- Shields a small control board in a hip pouch from loose leads, tools and fingers.
- Datum: the middle of the board, which is 68 x 60 mm (x, y).
- Four pillars with M3 threads stand at x = ±29.5, y = ±25.5, and end 10 mm above the board.
- Seven plugs sit between x = −28 and −17, y = −16 and 14. Their leads come in from the −x side, the battery's from +y, and the plugs are pulled by hand.
- Three slide switches and a trimmer stand in a row at x = 22, from y = −14 to 14, and are set by the wearer.
- Load: the push of a finger.
- Dry, indoors. 200 a year.

Plugs and switches must be reached with the lid on, so it is a plate with two openings. The one over the plugs is 42 mm high and runs out through the −x edge, so leads from that side lie in it without being threaded, and the lid comes off once the battery's plug is pulled. The switches get a closed window of 16 x 38 mm.

One millimetre of 5052 aluminium would flex between pillars 59 mm apart, with so much cut away. Skirts bent down along both 68 mm edges stiffen it and close the board's sides. They reach 8 mm down, which leaves 2 mm above the board, and stand 1.5 mm outside its edges, so they cannot touch a track.

The lid rests on the pillars with 3.2 mm holes for M3 screws. Laser cutting and two bends need no tool of their own, and tumbling takes the edges off for fingers.

The model, in CadQuery:

```python
"""Board lid. The origin is over the middle of the board, on the plate's underside, 10 mm above the board; the skirts hang down to -z."""

import cadquery as cq

BOARD = (68, 60, 1.6)
BOARD_HOLES = (59, 51)
BOARD_CORNER = 3
LID_T = 1
LID_SKIRT = 7
LID_WINDOWS = [((-40, -10), (-21, 21)), ((14, 30), (-19, 19))]  # fingers reach the plugs and the switches
SIDES = (1, -1)  # plus and minus side, along x or y

BOARD_SPOTS = [(x * BOARD_HOLES[0] / 2, y * BOARD_HOLES[1] / 2) for x in SIDES for y in SIDES]

bend = LID_T  # inside radius
inner_width = BOARD[1] + 1 + 2 * bend
depth = LID_SKIRT + bend  # skirt's lower edge below the plate's underside

inside = (
    cq.Workplane("XY", origin=(0, 0, -depth))
    .box(BOARD[0], inner_width, depth, centered=(True, True, False))
    .edges("|X and >Z")
    .fillet(bend)
)

# plate with both skirts, their lower corners rounded
sheet = (
    cq.Workplane("XY", origin=(0, 0, -depth))
    .box(BOARD[0], inner_width + 2 * LID_T, depth + LID_T, centered=(True, True, False))
    .edges("|X and >Z")
    .fillet(bend + LID_T)
    .cut(inside)
    .edges("|Y and <Z")
    .fillet(BOARD_CORNER)
)

# screw holes
sheet = sheet.cut(cq.Workplane("XY").pushPoints(BOARD_SPOTS).circle(3.2 / 2).extrude(LID_T))

for (x0, x1), (y0, y1) in LID_WINDOWS:
    window = (
        cq.Workplane("XY")
        .center((x0 + x1) / 2, (y0 + y1) / 2)
        .rect(x1 - x0, y1 - y0)
        .extrude(LID_T)
        .edges("|Z")
        .fillet(3)
    )
    sheet = sheet.cut(window)

result = sheet
```
